- Carries a control board and two radio modules inside a robot's sealed hull, above its power parts.
- Datum: the robot's middle, x left, y rearward.
- Rests on two level flanges, x from 78 to 94 on either side, with M4 threads at (±87, 74) and (±87, 175). The left flange ends at y = 185, the right one at y = 246.
- Control board 96 × 140, centred on (0, 140); M3 fixings at x ±43, y = 75, 140 and 205.
- Radios: two M3 fixings each, at (±72, 96) and (±72, 154).
- On the left, a chain tensioner rises past the tray. It reaches in to x = 89 and is about 22 wide, round y = 109.
- Everything must be fixed from above, since nobody can reach underneath.
- Dry, but shaken by kerbs; the load is a few hundred grams.
- 30 a year.

A few hundred grams on two flanges need no folded edges, so this is a flat blank of 1.52 mm 5052, laser cut and left bare. It measures 188 × 151 and ends flush with the flanges' outer edges. At the rear it overhangs the left flange by 30. The board's fixing there needs no fold either: 5 N, ten times its share of 300 g, acting 42 from the flange, bends a strip 40 wide to about 14 MPa, and 5052-H32 yields at about 160.

Since nobody can hold a nut below, the board's six holes and the radios' four are cut to 4.2 for pressed-in standoffs and nuts. The four M4 holes are 5 wide, because the two flanges are separate pieces and their threads won't match exactly.

A window of 70 × 124 under the board keeps metal away from the solder joints in its middle and saves about 35 g. The connectors' joints along the board's edges lie over the sheet. Standoffs of 8, sheet included, hold the board 6.5 above it. Connector pins of the usual 3.5 come about 2 through a board of 1.6, so over 4 stays free and none needs trimming. At the sides the window leaves 8 up to the line of the board's fixings. The notch in the left edge is 6.5 deep and 30 wide. It passes the tensioner with nearly 2 mm at its tip and 4 at either side.

The part in CadQuery (millimetres):

```python
"""Electronics tray."""

import cadquery as cq

T_THIN = 1.52
CLEAR = {3: 3.4, 4: 4.5, 5: 5.5, 6: 6.6, 8: 9}
CLINCH_HOLE = {3: 4.2, 4: 5.4, 5: 6.4}
STANDOFF_D = {3: 4.2, 4: 7.1}
CHAIN_PITCH = 9.525
CHAIN_SLACK = 0.3
AXLE_PITCH = 23 * CHAIN_PITCH - CHAIN_SLACK
WALL_X = 78
WALL_FLANGE = 16
WALL_NUT_X = 87
NOTCH_DEPTH, NOTCH_W, NOTCH_R = 6.5, 30, 4  # the inner idler's fork and bolt rise through the wall's flange and the tray
TRAY_SCREW_Y = (74, 175)
TRAY_X = WALL_X + WALL_FLANGE
TRAY_FRONT = 64
TRAY_REAR = 215
BOARD_Y = 140
BOARD_W = 96
BOARD_L = 140
BOARD_HOLES = [(x, y) for x in (-43, 43) for y in (-65, 0, 65)]
RADIO_X, RADIO_Y, RADIO_SCREWS = 72, 125, [(0, -29), (0, 29)]


def rounded(size, r, centre=(0, 0)):
    """A rectangular plate with round corners."""
    return cq.Workplane("XY").center(*centre).rect(*size).extrude(T_THIN).edges("|Z").fillet(r)


def holes(spots, d):
    return cq.Workplane("XY").pushPoints(spots).circle(d / 2).extrude(T_THIN)


def shifted(spots, by):
    return [(x + by[0], y + by[1]) for x, y in spots]


MODULE_SCREWS = [p for s in (1, -1) for p in shifted(RADIO_SCREWS, (s * RADIO_X, RADIO_Y))]
TRAY_SCREWS = [(s * WALL_NUT_X, y) for s in (1, -1) for y in TRAY_SCREW_Y]


def idler_notch():
    return rounded((2 * NOTCH_DEPTH, NOTCH_W), NOTCH_R, (TRAY_X, AXLE_PITCH / 2))


result = (
    rounded((2 * TRAY_X, TRAY_REAR - TRAY_FRONT), 5, (0, (TRAY_FRONT + TRAY_REAR) / 2))
    .cut(holes(TRAY_SCREWS, CLEAR[4] + 0.5))
    .cut(holes(shifted(BOARD_HOLES, (0, BOARD_Y)), STANDOFF_D[3]))
    .cut(holes(MODULE_SCREWS, CLINCH_HOLE[3]))
    .cut(rounded((BOARD_W - 26, BOARD_L - 16), 10, (0, BOARD_Y)))
    .cut(idler_notch())
)
```
